A seal is wanted between a robot's food compartment and its door. Positions lie in the plane of the door frame: x from the middle, height up from the cabinet's lower lip.

- Opening: corners at x ±146, height 114 (radius 28 mm) and x ±188, height 283 (radius 12 mm).
- The frame is flat round the opening. Windows for the door's links begin at x ±194, between heights 204 and 268, and must stay free.
- Gap to the shut door: 3.0 mm on its buffers, up to 3.3 mm when the latch takes up its play.
- The seal may push the door with at most 30 N, or the latch will not release.
- It keeps in warmth and smells; it need not hold liquid.
- 50 a year; opened many times a day.

Force decides this part. A foam 4.5 mm thick is squeezed to 3.0 mm, a third of its thickness, and still by 27 % at 3.3 mm. It therefore touches all round even when the latch has play.

The band follows the opening, starts 3 mm outside its edge and is 6 mm wide. Its middle line is about 1,020 mm long, which makes 6,100 mm². A soft open-cell polyurethane gives about 4 kPa at this squeeze: 25 N in all, below the limit. Twice the width would bind the latch.

The outer edge lies 9 mm from the opening and just passes the link windows.

It is laser-cut from sheet as one closed ring. There is no joint to leak or peel, and the rounded corners keep the band at full width. It is bonded to the frame, away from the customer's sleeves.

The part in build123d (millimetres):

```python
"""Gasket. Soft open-cell polyurethane, 4 kPa at its squeeze of a third; a harder foam would bind the pawl.

x runs from the middle and y is the height above the lip; z points out toward the door, and the frame's face lies at z = -30.
"""

import math
from build123d import *

FRAME_FACE = 30
MOUTH = [(-146, 114, 28), (146, 114, 28), (188, 283, 12), (-188, 283, 12)]  # its sill holds a spill in the liner
GASKET_T = 4.5
CUT = Mode.SUBTRACT


def outline(*corners):
    """A face through corners (x, y) or (x, y, radius)."""
    edges, ends = [], []
    for before, corner, after in zip(corners[-1:] + corners[:-1], corners, corners[1:] + corners[:1]):
        at, radius = Vector(corner[:2]), sum(corner[2:])
        back, on = ((Vector(p[:2]) - at).normalized() for p in (before, after))
        half = math.radians(back.get_angle(on)) / 2
        reach = radius / math.tan(half)
        ends.append((at + back * reach, at + on * reach))
        if radius:
            edges.append(Edge.make_three_point_arc(ends[-1][0], at + (back + on).normalized() * (radius / math.sin(half) - radius), ends[-1][1]))
    edges += [Edge.make_line(a[1], b[0]) for a, b in zip(ends, ends[1:] + ends[:1]) if (a[1] - b[0]).length > 1e-6]
    return upward(Face(Wire(edges)))


def upward(face):
    return face if face.normal_at().Z > 0 else -face


def grown(face, by):
    return upward(Face(face.outer_wire().offset_2d(by))) if by else face


def pad(face, levels, plane=Plane.XY, mode=Mode.ADD):
    """Sketches a face on a plane and extrudes it from one level to the other."""
    with BuildSketch(plane.offset(min(levels)), mode=Mode.PRIVATE) as sketch:
        add(face)
    extrude(sketch.sketch, abs(levels[1] - levels[0]), dir=plane.z_dir, mode=mode)


with BuildPart() as gasket:
    pad(grown(outline(*MOUTH), 9), (-FRAME_FACE, GASKET_T - FRAME_FACE))
    pad(grown(outline(*MOUTH), 3), (-FRAME_FACE, 0), mode=CUT)

result = gasket.part
```
